A robot vacuum finds its dock by three coded infrared beams. Their LEDs sit in a row on the dock's circuit board and spill light everywhere. Shape that light: the left beam must stay left, the right one right, and the middle one must be no wider than about 5° to each side, so that the robot can line up.

Measured from the middle of the board's upper face, with x forward: the LEDs are at x 0.5, y -7, 0 and 7, and look forward, the outer two turned 15° outward. The board is 22 mm long and 60 wide, with holes for 2.2 mm screws at x -2, y ±25. A dark window that passes infrared stands 17.5 ahead. There is no load but the screws, and it is dry indoors. Quantity: 50,000 yearly.

Light is shaped by edges, and edges work better the farther they are from the LED. So the baffle runs forward to x 17, past the board's edge and just short of the window.

Each LED has a cell of its own under a common roof, with walls of 1.2 mm between them. The middle cell ends in a slit 1.6 mm wide under the roof and, with the draft, 1.8 mm at its foot. Seen from the LED, 16.5 mm behind, that is up to atan(0.9 / 16.5) = 3.1° to each side; the LED's own width adds about 1.7° for each millimetre. So the LED must shine from a width of no more than 1.1 mm to stay within 5°; a round 3 mm one would reach atan(2.4 / 16.5) = 8.3°. The outer cells are open from their LED's centre line outward, in front and at the side. Their light can spread outward, and only the little that the LED's own width lets past the edge can stray toward the other half.

Black ABS soaks up stray reflections. The cells open downward, so the part is a plain moulding without slides. But the board ends at x 11, and ahead of it nothing closes them below. If the front wall ended level with the board's upper face, light would slip over the board's edge and under the wall, up to atan(2.9 / 10.5) = 15° to each side from the middle LED, where 5° is allowed, and just as far from the outer two toward the other half, where they must not shine; the floor could throw it up to the robot. So the front wall, slit and all, reaches 3 mm below the board's upper face: even light from just under the roof, 6.6 mm up, has dropped only 6.6 × 4.6 / 10.5 = 2.9 mm below that face when it meets the wall. The walls between the cells go down with it, from 1 mm ahead of the board's edge, and stiffen it. Two feet, 1.5 mm thick, use the board's own screws.

The part in FreeCAD (millimetres):

```python
"""Dock baffle. Stands on the dock's board; it parts the left beam from the right on the centre line, and narrows the middle one."""

import math
import FreeCAD as App
import Part
from FreeCAD import Vector

DRAFT = 0.6
SIDES = (-1, 1)  # left, right, as the robot sees them when it faces the dock
SMALL_HOLE = 2.4
DOCK_HOLES = [(-2, 25)]
BAFFLE_H = 8
BAFFLE_DROP = 3  # ahead of the board it reaches that far below the board's upper face
BOARD_FRONT = 11
BEACON_Y = 7
BAFFLE_X = (-1.5, 17)
BEACON_SLIT = 1.6


def pairs(places):
    """Places of the right half, each with its twin on the left."""
    return [(x, side * y) for x, y in places for side in SIDES]


def slope(height, draft=DRAFT):
    return abs(height) * math.tan(math.radians(draft))


def block(x0, x1, y0, y1, z0, z1):
    """A pad or pocket that has these sizes at z1 and widens toward z0."""
    grow = slope(z1 - z0)
    # a wedge narrows along its y axis, so it is turned upright
    wedge = Part.makeWedge(x0 - grow, z0, -y1 - grow, -y1, x0,
                           x1 + grow, z1, -y0 + grow, -y0, x1)
    wedge.rotate(Vector(0, 0, 0), Vector(1, 0, 0), 90)
    return wedge


def twin_blocks(x0, x1, y0, y1, z0, z1):
    """A block, and once more on the other side of y = 0."""
    return [block(x0, x1, y0, y1, z0, z1), block(x0, x1, -y1, -y0, z0, z1)]


def holes(places, d, z0, z1):
    return [Part.makeCylinder(d / 2, z1 - z0, Vector(x, y, z0)) for x, y in places]


def baffle_channels():
    """A cell for each beacon. The middle one has a slit; the outer ones are open from their LED's centre line outward."""
    (back, front), low, roof, half = BAFFLE_X, -BAFFLE_DROP, BAFFLE_H - 1.4, BEACON_Y / 2 - 0.6
    channels = [block(back, front - 1.4, -half, half, low, roof)]
    channels += twin_blocks(back, front - 1.4, half + 1.2, 18.6, low, roof)
    channels.append(block(front - 2, front + 1, -BEACON_SLIT / 2, BEACON_SLIT / 2, low, roof))
    channels += twin_blocks(5, front + 1, BEACON_Y, 21, low, roof)
    return channels


x, y = DOCK_HOLES[0]
baffle = block(BAFFLE_X[0] - 1.3, BAFFLE_X[1], -20, 20, -BAFFLE_DROP, BAFFLE_H)
baffle = baffle.cut(block(BAFFLE_X[0] - 3, BOARD_FRONT + 1, -22, 22, -BAFFLE_DROP, 0))  # room for the board
for channel in baffle_channels():
    baffle = baffle.cut(channel)
pads = [Part.makeBox(4.5 - (x - 3), y + 3 - 19, 1.5, Vector(x - 3, low_y, 0)) for low_y in (19, -(y + 3))]
baffle = baffle.fuse(pads).removeSplitter()
baffle = baffle.cut(holes(pairs(DOCK_HOLES), SMALL_HOLE, 0, 1.5))

result = baffle.removeSplitter()
Part.show(result)
```
